The rear emergency stop of our delivery robot must not be pressed when the robot backs against a wall, yet a hand must find it at once. Design the recess that holds it; 300 a year.

Depths are from the outer face of the rear wall, which is 1.2 mm steel with a Ø58 opening. The recess is fixed behind this wall for good. The button has a 16 mm threaded barrel with a nut behind, and a head 24 mm across whose lower edge stands 12 mm, and whose top stands 26 mm, above its mounting face. It is released by twisting with the fingers. Charging contacts stand 6 mm proud of the wall, all to one side of the button, with their nearest end 118 mm across from its centre; they touch first when the robot backs up squarely.

Behind the wall there is room for 75 mm across and 30 mm of depth, apart from the button's own barrel. Indoor use; people will hit the button hard.

The contacts touch a wall first at 6 mm, so the button's head must stay below that. I set the mounting floor 26 mm deep, which sets the head flush, where no flat wall can press it. On a floor 22 mm deep the head would stand 26 − 22 = 4 mm proud: easier to strike, but shielded only from a wall that is met squarely. The head's far edge is 118 + 12 = 130 mm across from the contacts, so at 2° askew it would lead them by 130 × tan 2° − 2 = 2.5 mm and be pressed. A hand still reaches the flush head through the 58 mm mouth, which is open for 17 mm all round it. The back of the floor lies 27.2 mm deep, within the 30 mm.

A round, shallow cup of this kind is spun from a pierced disc over one simple former, which suits 300 a year better than a pair of press tools. It is 1.2 mm DC01, the wall's own gauge, so the two weld well.

The sides flare by about 15 degrees. Beside the lower edge of the head that leaves 11.8 mm for fingertips, and more toward the mouth. The flare also lets the cup off the former.

A flange 70 mm across lies flat against the inside of the wall, covering the Ø58 opening by 6 mm all round for the weld. The floor has a 16.3 mm hole for the barrel. Bends have an inside radius of twice the thickness.

The model, in CadQuery:

```python
"""Stop cup.

z = 0 is the front of the floor, where the button sits. The mouth faces +z, and the wall's outer face lies at z = CUP_DEPTH.
"""

import math

import cadquery as cq

SKIN_T = 1.2
CUP_D = 58
CUP_FLOOR_D = 42
CUP_FLANGE_D = 70
CUP_DEPTH = 26  # sets the button's head flush with the wall
STOP_D = 16
CUP_PROFILE = [(STOP_D / 2 + 0.15, -SKIN_T / 2), (CUP_FLOOR_D / 2, -SKIN_T / 2), (CUP_D / 2 - SKIN_T, CUP_DEPTH - 1.5 * SKIN_T), (CUP_FLANGE_D / 2, CUP_DEPTH - 1.5 * SKIN_T)]

(x0, z0), (x1, z1), (x2, z2), (x3, z3) = CUP_PROFILE
r_in = 2 * SKIN_T  # inside radius of the bends
r_mid = r_in + SKIN_T / 2
r_out = r_in + SKIN_T

# centres of the two bends
slope = math.atan2(z2 - z1, x2 - x1)
setback = r_mid * math.tan(slope / 2)
floor_x, floor_z = x1 - setback, z1 + r_mid
flange_x, flange_z = x2 + setback, z2 - r_mid


def floor_bend(r):
    """Where the floor bend of radius r meets the wall."""
    return (floor_x + r * math.sin(slope), floor_z - r * math.cos(slope))


def flange_bend(r):
    """Where the flange bend of radius r meets the wall."""
    return (flange_x - r * math.sin(slope), flange_z + r * math.cos(slope))


cup = (
    cq.Workplane("XZ")
    .moveTo(x0, floor_z - r_in)
    .lineTo(floor_x, floor_z - r_in)
    .tangentArcPoint(floor_bend(r_in), relative=False)
    .lineTo(*flange_bend(r_out))
    .tangentArcPoint((flange_x, flange_z + r_out), relative=False)
    .lineTo(x3, flange_z + r_out)
    .lineTo(x3, flange_z + r_in)
    .lineTo(flange_x, flange_z + r_in)
    .tangentArcPoint(flange_bend(r_in), relative=False)
    .lineTo(*floor_bend(r_out))
    .tangentArcPoint((floor_x, floor_z - r_out), relative=False)
    .lineTo(x0, floor_z - r_out)
    .close()
    .revolve(360, (0, 0, 0), (0, 1, 0))
)

result = cup
```
